Background: the tailplane of a UAV is a straight, untapered box between two end ribs. This part is its top.
- Datum: the tailplane's leading edge on the centre line; x across, y aft, z up from the chord plane.
- The end ribs' faces are at x = ±337. Nine inner ribs stand every 84 mm, centred on x = 0.
- In front it seats on a 5 mm long slope at 30°, which starts at y = 1.7, z = 2.25. It ends at y = 206.5, where the outer surface is at z = 4.
- The outer surface peaks at z = 9.3, about y = 29.
- A servo tray, x 12 to 62 and y 56.5 to 103.5, must lift out upward.
- The elevator twists the box with up to 1.6 N m.
- 25 a year.

Twist is the skin's main load, so it is 0.4 mm birch plywood with the grain at 45°. The section is the same from end to end, so the sheet is cut flat by laser and bent along straight, parallel lines.

Three bends make the shape: 12 mm radius behind the front slope, 65 mm over the crest, and a very gentle 2,200 mm on to the straight run, which falls at 2.4°. Between them the sheet stays flat.

It spans the full 674 mm between the end ribs, so no joint interrupts the shear. The one opening is for the servo tray, with 0.3 mm of play all round and rounded corners, because a sharp corner in thin plywood would start a split.

The model, in FreeCAD:

```python
"""Tail upper skin."""

import math
import FreeCAD as App
import Part
from FreeCAD import Vector

CHORD_Z = 90
CUT_PLAY = 0.3
BOOM_X = 349
SKIN = 0.4
RAMP = 5
HINGE_GAP = 3
SPAR_FRONT = HINGE_GAP / 2
ARC_SLOPES = (90, 30, 15, 0)
TAIL_Y = 770
TAIL_HINGE_Y = 978
TAIL_RIB_W = 24
TAIL_ARCS, TAIL_SLOPE, TAIL_SPAR_H = (3, 16, 75), 2.4, 8
TAIL_BENDS = [(12, 15), (65, 0), (2200, -TAIL_SLOPE)]
TAIL_CORE_HALF, TAIL_CHORD = BOOM_X - TAIL_RIB_W / 2, TAIL_HINGE_Y - TAIL_Y - SPAR_FRONT
TAIL_SERVO = dict(length=30, thick=10, holes=[(-18.5, 0), (18.5, 0)], tray=(40, 10))
TAIL_SERVO_AT = (22, 70, 4)


def sin(degrees):
    return math.sin(math.radians(degrees))


def cos(degrees):
    return math.cos(math.radians(degrees))


def tan(degrees):
    return math.tan(math.radians(degrees))


def foil_edges(x, radii, run_slope, chord, end_high, out=0.0):
    """The upper side of a section at x, from the leading edge aft, standing off by out: its arcs, then its straight run."""
    arcs, ramp_y, ramp_z = list(zip(radii, ARC_SLOPES, ARC_SLOPES[1:])), RAMP * cos(ARC_SLOPES[1]), RAMP * sin(ARC_SLOPES[1])
    left = chord - ramp_y - sum(r * (sin(a) - sin(b)) for r, a, b in arcs)
    crest = ramp_z + sum(r * (cos(b) - cos(a)) for r, a, b in arcs)
    back = (left * sin(run_slope) - (crest - end_high) * cos(run_slope)) / (1 - cos(run_slope))
    run = left - back * sin(run_slope)
    y, z, edges = 0, 0, []
    for r, a, b in [*arcs, (back, 0, -run_slope)]:
        cy, cz = y + r * sin(a), z - r * cos(a)
        edges.append(Part.Arc(*[Vector(x, cy - (r + out) * sin(s), cz + (r + out) * cos(s)) for s in (a, (a + b) / 2, b)]))
        y, z = cy - r * sin(b), cz + r * cos(b)
        if len(edges) == 1:
            y, z = y + ramp_y, z + ramp_z
    end = edges[-1].EndPoint
    return [*edges, Part.LineSegment(end, end + Vector(0, run, -run * tan(run_slope)))]


def creased(edges, bends, out):
    """The way of a skin over one side of a section, behind the nose: its flats touch the arcs."""
    nose, *arcs, run = edges
    laid, spot, slope = [], nose.EndPoint, ARC_SLOPES[1]
    for (radius, onward), arc in zip(bends, arcs):
        circle = arc.toShape().Curve
        way, next_way = Vector(0, cos(slope), sin(slope)), Vector(0, cos(onward), sin(onward))
        normal = Vector(0, -sin(onward), cos(onward))
        corner = spot + way * (((circle.Center - spot).dot(normal) + circle.Radius) / way.dot(normal))
        setback = (radius + out) * tan((slope - onward) / 2)
        start, end = corner - way * setback, corner + next_way * setback
        middle = (slope + onward) / 2
        centre = end - normal * (radius + out)
        crown = centre + Vector(0, -sin(middle), cos(middle)) * (radius + out)
        laid += [Part.LineSegment(spot, start).toShape(), Part.Arc(start, crown, end).toShape()]
        spot, slope = end, onward
    return [*laid, Part.LineSegment(spot, run.EndPoint).toShape()], nose.EndPoint, run.EndPoint


def tail_skin_edges(x, out=-SKIN):
    edges = foil_edges(x, TAIL_ARCS, TAIL_SLOPE, TAIL_CHORD, TAIL_SPAR_H / 2, out)
    return creased(edges, TAIL_BENDS, out)


def sheet_section(x, out, thickness):
    """A sheet that stands off by out."""
    inner, inner_start, inner_end = tail_skin_edges(x, out)
    outer, outer_start, outer_end = tail_skin_edges(x, out + thickness)
    return Part.Wire([
        *inner,
        Part.LineSegment(inner_end, outer_end).toShape(),
        *reversed(outer),
        Part.LineSegment(outer_start, inner_start).toShape(),
    ])


def servo_tray_block(servo, height, play=0.0):
    """In the servo's own frame: its shaft points along +X from the origin."""
    middle, half = (servo["thick"] - servo["length"]) / 2, servo["holes"][-1][0] + 5 + play
    x0, x1 = -servo["tray"][0] - play, servo["tray"][1] + play
    block = Part.makeBox(x1 - x0, 2 * half, height, Vector(x0, middle - half, 0))
    upright = [e for e in block.Edges if e.BoundBox.ZLength > height / 2]
    return block.makeFillet(2.5 + play, upright)


def tail_servo_opening():
    block = servo_tray_block(TAIL_SERVO, CHORD_Z, CUT_PLAY)
    return block.rotated(Vector(0, 0, 0), Vector(0, 0, 1), 180).translated(Vector(*TAIL_SERVO_AT[:2], 0))


skin = Part.Face(sheet_section(-TAIL_CORE_HALF, -SKIN, SKIN)).extrude(Vector(2 * TAIL_CORE_HALF, 0, 0))

result = skin.cut(tail_servo_opening())
Part.show(result)
```
